A camera lead enters a sealed housing through a hollow shaft. This piece closes the entry and anchors the lead against a 100 N pull, so that none reaches the crimps.

Datum: the shaft's outer end face; depth runs inward.
- Bore: 5.5 H7 to 8.5 deep with a 6.5 mouth, 5.3 to 9.0, then 4.2 through to an inner wall face at 12.5. The shaft is 9.9 across.
- O-ring: 4 x 1, to work in the 5.5 bore.
- Lead: 2.8 mm polyurethane jacket; its three cores together measure 1.8 mm.
- On its way in from outside, the piece passes a gap 6.5 mm wide. The housing is open behind the inner wall during assembly.

The shaft turns 60 degrees in use, and the lead twists. IP67, -30 to 85 C. 30,000 a year.

Moulding the piece on the lead closes the path along the jacket and anchors it in one step. Glass-filled polyamide, PA6-GF30, is stiff enough to hold a clip. The jacket ends 5 mm inside, so water can't follow it into the housing.

Outside is a 7.5 mm head, 1 mm thick, which stops on the shaft's end. Two flats, 6 mm apart, let it through the gap. A 5.3 mm body guides it in the bore and backs the O-ring. The 4 mm neck squeezes the ring by 25 %, and is moulded in a one-piece sleeve so that no parting line crosses the sealing surface.

Behind the inner wall a groove, 3.2 mm in diameter, takes a bought crescent clip, 0.4 mm thick, with about 0.7 mm of end play. Under 100 N the clip bears on 2.5 mm² of the groove's flank, 40 MPa. The groove's root, 5.5 mm² round the cores, sees 18 MPa. The bond to the jacket has to be proved after temperature cycling.

CAD program (CadQuery, mm):

```python
"""Cable seal. Moulded on the lead's polyurethane jacket, along x from the shaft's outer end face: head, body, a seamless neck for the O-ring, and a groove for the clip behind the housing's end wall."""

from math import radians, tan
import cadquery as cq

DRAFT = 1.5
EDGE_BREAK = 0.3
SEAL_D, SEAL_L, SEAL_HEAD, SEAL_NECK_D, SEAL_NECK_END = 5.3, 7, (7.5, 1), 4, 12.6
SEAL_FLATS = 6  # across the head, so that it passes the 6.5 mm gap on its way in
SEAL_TIP = 15
SEAL_DRAFT = 0.5
CLIP_BORE = 3.2
CLIP_T = 0.4
CLIP_PLAY = 0.6
SEAL_CATCH = SEAL_NECK_END + CLIP_PLAY + CLIP_T
CORES_D, JACKET_IN_SEAL = 1.8, 5  # the jacket ends inside the seal, so that no water follows it in
CABLE_D = 2.8


def slope(length, angle=DRAFT):
    return length * tan(radians(angle))


(head_d, head_t), r, neck = SEAL_HEAD, SEAL_D / 2, SEAL_NECK_D / 2
groove = (
    cq.Workplane("YZ", origin=(SEAL_NECK_END, 0, 0))
    .circle(CLIP_BORE / 2 + neck)
    .circle(CLIP_BORE / 2)
    .extrude(SEAL_CATCH - SEAL_NECK_END)
)
seal = (
    cq.Workplane("XY")
    .polyline([
        (-head_t, CABLE_D / 2), (JACKET_IN_SEAL, CABLE_D / 2), (JACKET_IN_SEAL, CORES_D / 2), (SEAL_TIP, CORES_D / 2),
        (SEAL_TIP, neck - slope(SEAL_TIP - SEAL_L, SEAL_DRAFT)),
        (SEAL_L, neck), (SEAL_L, r), (0, r), (0, head_d / 2), (-head_t, head_d / 2),
    ])
    .close()
    .revolve(360, (0, 0, 0), (1, 0, 0))
    .cut(groove)
    .intersect(cq.Workplane("XY").box(4 * SEAL_TIP, 2 * head_d, SEAL_FLATS))
    .faces(">X")
    .edges(cq.selectors.RadiusNthSelector(-1))
    .chamfer(EDGE_BREAK)
)

result = seal
```
